Between the ceramic tube and the lid of a vacuum capacitor sits this ring, which carries 50 A of radio-frequency current and must not crack the ceramic as the brazed joint cools from 630 °C. Measured from the alumina tube's ground end (46 mm outside, 40 inside) at z = 0, a 0.1 mm brazing foil lies below the ring and another above it, under the copper lid's 47 mm flange at z = 8.9. The lid's spigot, 41.85 mm across, reaches down to z = 7.0 and must slide in freely while the joint melts; electrodes 35.6 mm across pass through at up to 8 kV, air presses the joints with about 150 N, and 5,000 rings are needed a year.

Copper conducts the current, is soft enough to give way to the ceramic, and expands with the copper lid, so the spigot keeps its play in the furnace. The ring is oxygen-free, for brazing in vacuum, and turned from tube. Neck and bore are cut in one chucking, so the thin wall comes out even.

The height is 8.7 mm between the foils. The bore of 42 mm gives the spigot 0.15 mm of play, with a 0.3 mm lead-in, and clears the electrodes by 3.2 mm.

The upper part is a stiff rim, 47 mm across, to match the lid. Below it the neck is 43.6 mm across, with a wall of only 0.8 mm, which yields as copper shrinks more than alumina. Air pressure loads it lengthwise with just 150 / (π × 42.8 × 0.8) = 1.4 MPa, and squeezes it round with at most 0.1 × 21.8 / 0.8 = 2.7 MPa. Coves of 1 mm radius at both ends of the neck avoid sharp corners, and a foot 45.2 mm across widens the seal to 1.6 mm.

CAD program (build123d, mm):

```python
"""Collar, drawn upside down: z = 0 is its face under the lid's foil, and z rises towards the ceramic.

A height z here is 8.8 - z above the ceramic's end. RIM_H and CAP_H count from the lid's outer face, COLLAR_Z away.
"""

from build123d import *

LENGTH = 52
RIM_D = 47
RIM_H = 7.5
EDGE_R = 0.6
NECK_D = 43.6
NECK_BORE = 42  # a soft wall of 0.8 takes up the copper's shrinkage against the ceramic
COVE_R = 1
FOOT_D = 45.2
FOOT_H = 0.2
LID_H = 3.6
SEAM_CHAMFER = 0.1
LEAD_IN = 0.3
CERAMIC_H = 27
FOIL = 0.1
CERAMIC_Z = (LENGTH - CERAMIC_H) / 2
CAP_H = CERAMIC_Z - FOIL
COLLAR_Z = LID_H + FOIL


def neck_section(start):
    """Half section of a rim, its thin neck and the flared foot that stands on the ceramic."""
    with BuildSketch() as section:
        Polygon((NECK_BORE / 2, start), (RIM_D / 2, start), (RIM_D / 2, RIM_H), (FOOT_D / 2, RIM_H),
                (FOOT_D / 2, CAP_H), (NECK_BORE / 2, CAP_H), align=None)
        with Locations((NECK_D / 2, RIM_H)):
            RectangleRounded(RIM_D, CAP_H - FOOT_H - RIM_H, COVE_R, align=Align.MIN, mode=Mode.SUBTRACT)
        fillet(section.vertices().group_by(Axis.X)[-1].sort_by(Axis.Y)[-1], EDGE_R)
    return section.sketch


with BuildPart() as collar:
    with BuildSketch(Plane.XZ) as section:
        with Locations((0, -COLLAR_Z)):
            add(neck_section(COLLAR_Z))
        chamfer(section.vertices().group_by(Axis.Y)[0].sort_by(Axis.X)[-1], SEAM_CHAMFER)
        chamfer(section.vertices().group_by(Axis.Y)[0].sort_by(Axis.X)[0], LEAD_IN)
    revolve(axis=Axis.Z)

result = collar.part
```
